Between a plastic flange and the rim of a glass solvent bottle, a soft ring must seal under only 165 N of hand-made clamp force. Measured down from the flange's face, the spigot it surrounds has a groove 25 mm across for the first 2 mm, a slope out to 26.5 mm at 2.5 mm, and a tip that starts to taper at 4.5 mm and ends 24.8 mm across at 6 mm.

A PTFE film 0.25 mm thick, 40.5 mm outside and 26.3 mm inside, is bonded to the side that faces the glass. Rims have bores from 27 mm, and the surrounding thread leaves 42.6 mm. The ring must stay on the spigot when the bottle is removed, yet peel off by hand for washing. It sees solvent vapour and 121 °C steam. Yearly need: 1,000.

With 165 N spread over some 745 mm², the mean pressure is only 0.22 MPa, so the ring has to be soft. Silicone at 30 Shore A is soft enough, springs back and survives steam. It is pressed and cured directly on the film, which needs no glue layer and limits the ring's shrinkage. The film's back must be etched first, as silicone does not hold to plain PTFE.

The ring is 3 mm thick and matches the film's 40.5 mm and 26.3 mm diameters, which leaves about 1 mm a side to bulge before it meets the thread.

To hold it on the spigot, a rib 1 mm thick closes the bore to 24.6 mm at the back. It stretches 8% over the 26.5 mm spigot, then sits in the 25 mm groove, still stretched 1.6%. A slope 0.5 mm high joins the rib to the wider bore. With the rib at the very back, the stepped core pin of the mould draws straight out. Squeeze on a dead flat rim will be small and has to be leak-tested.

CAD program (OpenSCAD, mm):

```openscad
// Gasket. z = 0 at its face on the film; its back, at z = 3, lies against the flange.

$fn = 96;

LIP_H = 0.5;
GASKET_D = 40.5;
GASKET_BORE = 26.3;  // the film has the same bore, and hugs the spigot below the groove
RIB_D = 24.6;  // of silicone alone, at the back of the bore: it stretches over the spigot into the groove
RIB_T = 1;
GASKET_T = 3;

module gasket() {
    rotate_extrude()
        polygon([
            [GASKET_BORE / 2, 0], [GASKET_D / 2, 0], [GASKET_D / 2, GASKET_T],  // ring
            [RIB_D / 2, GASKET_T], [RIB_D / 2, GASKET_T - RIB_T], [GASKET_BORE / 2, GASKET_T - RIB_T - LIP_H]  // rib
        ]);
}

gasket();
```
